A robot's arm turns on a vertical drive unit, and this part holds that unit above the deck and keeps the weather off it; 20 a year. From the unit's output face downward, its 86 mm nose needs centring between 3 and 24 mm, where eight M5 screws on a 96 mm circle come up through its 107 mm flange, and the deck lies at 133 mm, with a 104 mm opening and eight 5.5 mm holes on a 124 mm circle, screwed from below. A platform of 136 mm diameter turns 2 mm below the output face, cables need room round the motor, and the arm tilts the whole with 120 N m, or 240 at a bump.

Everything here is round about one axis, so the part is turned from thick 6061 tube; at 20 a year neither a casting pattern nor a weld would pay. It is one closed shell, 136 mm across like the platform above it.

The top is a plate 21 mm thick with the 86 mm seat bored through it. Eight M5 threads run its full depth. A cone on the outside leads rain off, and the top stays 1 mm under the platform.

Below, the wall is 3 mm. At 240 N m it sees only about 6 MPa, so the thickness is for turning without chatter rather than for strength. The inside is 130 mm wide, which leaves over 11 mm round the flange for cables.

The foot thickens to a ring 14 mm high with a 114 mm mouth. That holds eight blind M5 threads, 11 mm deep, and still lets the 107 mm flange in from below.

CAD program (CadQuery, mm):

```python
"""Pedestal. z = 0 is the turret's output face."""

import cadquery as cq

PITCH = {2.5: 0.45, 3: 0.5, 4: 0.7, 5: 0.8, 6: 1, 12: 1.75, 25: 1.5}  # ISO 261, coarse; EN 60423
LEAD_IN = 0.5
DECK_Z = 160
NOSE_D, RING_Z, RING_D = 86, (-24, -3), 108
FLANGE_PCD = 96
TURRET_Z = 293
TURRET_D = 136
PEDESTAL_PCD = 124


def half_section(*corners):
    """The face to revolve about z, from corners (diameter, z) or (diameter, z, chamfer)."""
    points, outline = [cq.Vector(c[0] / 2, c[1]) for c in corners], []
    for k, (corner, here) in enumerate(zip(corners, points)):
        neighbours = (points[k - 1], points[(k + 1) % len(points)])
        outline += [here + (n - here).normalized() * corner[2] for n in neighbours] if len(corner) > 2 else [here]
    return cq.Workplane("XZ").polyline(outline).close()


def drill(pcd, z, d, depth):
    """Eight holes on a pitch circle, running up from z."""
    return (
        cq.Workplane("XY", origin=(0, 0, z))
        .polarArray(pcd / 2, 22.5, 360, 8)
        .circle(d / 2)
        .extrude(depth)
    )


foot, mouth, room = DECK_Z - TURRET_Z, 114, TURRET_D - 6

result = (
    half_section(
        (mouth, foot, LEAD_IN), (TURRET_D, foot, LEAD_IN), (TURRET_D, -17), (RING_D, RING_Z[1]),
        (NOSE_D, RING_Z[1]), (NOSE_D, RING_Z[0], LEAD_IN),
        (room, RING_Z[0]), (room, foot + 14), (mouth, foot + 14))
    .revolve(360, (0, 0, 0), (0, 1, 0))
    .cut(drill(FLANGE_PCD, RING_Z[0], 5, RING_Z[1] - RING_Z[0]))
    .cut(drill(PEDESTAL_PCD, foot, 5, 11))
    .cut(drill(PEDESTAL_PCD, foot, 5 - PITCH[5], 11 + 2 * PITCH[5]))
)
```
